Background: a hoist's mast is pulled forward by its load. A tie on each side holds it back to the rear of the base. Design the left one, as seen from the front.

Requirements
- Lower fixing (datum): an M16 bolt through the vertical inner face of the left leg sleeve. That face looks inward, turned 6 degrees toward the front.
- Upper fixing: an M16 bolt through the mast's vertical left side face, which looks straight outward. It is 1,120 mm above the datum, 137.5 mm inward and 33 mm to the rear.
- The tie must lie flat on both faces.
- Tension: 36 kN at worst, no compression to speak of.
- Indoor and yard use.
- 2,000 a year, plus as many of the mirror image.

Pure tension over 1.1 m suits a flat bar. I use 60 x 6 mm S355: at the 17 mm bolt hole, 36,000 / (43 x 6) = 140 MPa, well under yield.

The two faces aren't parallel to the line between them, so a straight bar would be forced to bend as the bolts tighten. Each end gets a bend instead, 20 mm from its bolt: about 7 degrees at the mast and 9 degrees at the sleeve. The lower bend line is skewed across the bar, because the sleeve's face is also turned 6 degrees. The inside radius is 15 mm.

The bends add stress, because the pull changes direction there. A tight M16 bolt holds the bar flat to within 8 mm of the upper bend. The bending is then 36,000 x sin 7° x 8 / 360 = about 100 MPa, on top of 36,000 / (60 x 6) = 100 MPa of tension: 200 MPa in all, still under the 355 MPa yield. If the bolts were loose and acted as hinges, the bends would lie 2.3 mm off the line of pull: 36,000 x 2.3 / 360 + 100 = 330 MPa, barely under yield. So both bolts must be kept tight.

The blank is laser cut and bent on a press brake. The holes are drilled after bending, so errors in the bends don't shift the bolt centres. Each end runs 36 mm past its hole.

CAD program (OpenSCAD, mm):

```openscad
/*
Left strap.

The origin is at the lower bend, in the middle of the bar, 20 mm above the datum bolt.
x runs up the bar and z points outward, away from the mast.
The positions below are those of the right strap; the last line mirrors it.
*/

$fn = 96;
eps = 0.01;

TUBE_W = 80;
TUBE_H = 100;
PLATE = 6;
BASE_Z = 145;
SPLAY = 6;
SLEEVE_X = 211;
CROSS_H = 75;
HOLE_16 = 17;
MAST_Y = -364;
LEAN = 17;
STRAP_W = 60;
STRAP_Z = 1265;
STRAP_AHEAD = 60;
STRAP_END = 36;
KNEE_OFF = 20;
STRAP_BEND_R = 15;

function unit(v) = v / norm(v);

// v turned about a unit axis through the origin
function turned(v, axis, angle) =
    v * cos(angle) + cross(axis, v) * sin(angle) + axis * (axis * v) * (1 - cos(angle));

function on_mast(z) = MAST_Y + (z - MAST_Z) * tan(LEAN);

CROSS_TOP = BASE_Z - TUBE_H / 2 + CROSS_H;
MAST_Z = CROSS_TOP + PLATE;
SLEEVE = [SLEEVE_X, 0, BASE_Z];
STRAP_FOOT = SLEEVE + turned([-TUBE_W / 2 - PLATE / 2, -STRAP_AHEAD, 0], [0, 0, 1], SPLAY);
STRAP_HEAD = [TUBE_W / 2 + PLATE / 2, on_mast(STRAP_Z), STRAP_Z];
KNEE = STRAP_FOOT + [0, 0, KNEE_OFF];
STRAP_RUN = STRAP_HEAD - [0, 0, KNEE_OFF] - KNEE;

// axes of the bar
ALONG = unit(STRAP_RUN);
OUTWARD = unit(cross(STRAP_RUN, cross([1, 0, 0], STRAP_RUN)));
ACROSS = cross(OUTWARD, ALONG);

function in_strap(v) = [v * ALONG, v * ACROSS, v * OUTWARD];

FOOT_NORMAL = in_strap([cos(SPLAY), sin(SPLAY), 0]);
HEAD_NORMAL = in_strap([1, 0, 0]);

radius = STRAP_BEND_R + PLATE / 2;

function bend_line(normal) = unit(cross([0, 0, 1], normal));
function bend_angle(normal) = acos(normal.z);
function bend_start(knee, way, normal) =
    knee - way * radius * tan(bend_angle(normal) / 2) / abs(bend_line(normal).y);

// bend line across the flat bar
function bend_cut(start, line) =
    [for (y = [-STRAP_W / 2, STRAP_W / 2]) [start + y * line.x / line.y, y]];

module bent_tab(knee, way, bolt, normal) {
    line = bend_line(normal);
    angle = bend_angle(normal);
    side = way * sign(line.y);
    onward = [line.y, -line.x, 0] * side;
    start = bend_start(knee, way, normal);
    hinge = [start, 0, -radius * side];

    multmatrix([
        [0, onward.x, line.x, hinge.x],
        [0, onward.y, line.y, hinge.y],
        [side, 0, 0, hinge.z],
        [0, 0, 0, 1]
    ])
        rotate_extrude(angle = angle)
            translate([radius, 0])
                square([PLATE, STRAP_W / abs(line.y)], center = true);

    // the tab is drawn flat with its bolt hole, then turned about the hinge
    hole = hinge + turned(in_strap(bolt - KNEE) - hinge, line, -angle);
    end = hole.x + way * STRAP_END;
    translate(hinge)
        rotate(a = angle, v = line)
            translate(-hinge)
                linear_extrude(height = PLATE, center = true)
                    difference() {
                        polygon(concat(
                            bend_cut(start - way * eps, line),
                            [[end, STRAP_W / 2], [end, -STRAP_W / 2]]
                        ));
                        translate([hole.x, hole.y])
                            circle(d = HOLE_16);
                    }
}

// Flat bar with two bends; the lower one is skewed, so the foot lies on the splayed sleeve.
module bent_strap() {
    run = norm(STRAP_RUN);
    lower = bend_cut(bend_start(0, -1, FOOT_NORMAL) - eps, bend_line(FOOT_NORMAL));
    upper = bend_cut(bend_start(run, 1, HEAD_NORMAL) + eps, bend_line(HEAD_NORMAL));

    union() {
        linear_extrude(height = PLATE, center = true)
            polygon([lower[0], lower[1], upper[1], upper[0]]);
        bent_tab(0, -1, STRAP_FOOT, FOOT_NORMAL);
        bent_tab(run, 1, STRAP_HEAD, HEAD_NORMAL);
    }
}

mirror([0, 1, 0]) bent_strap();
```
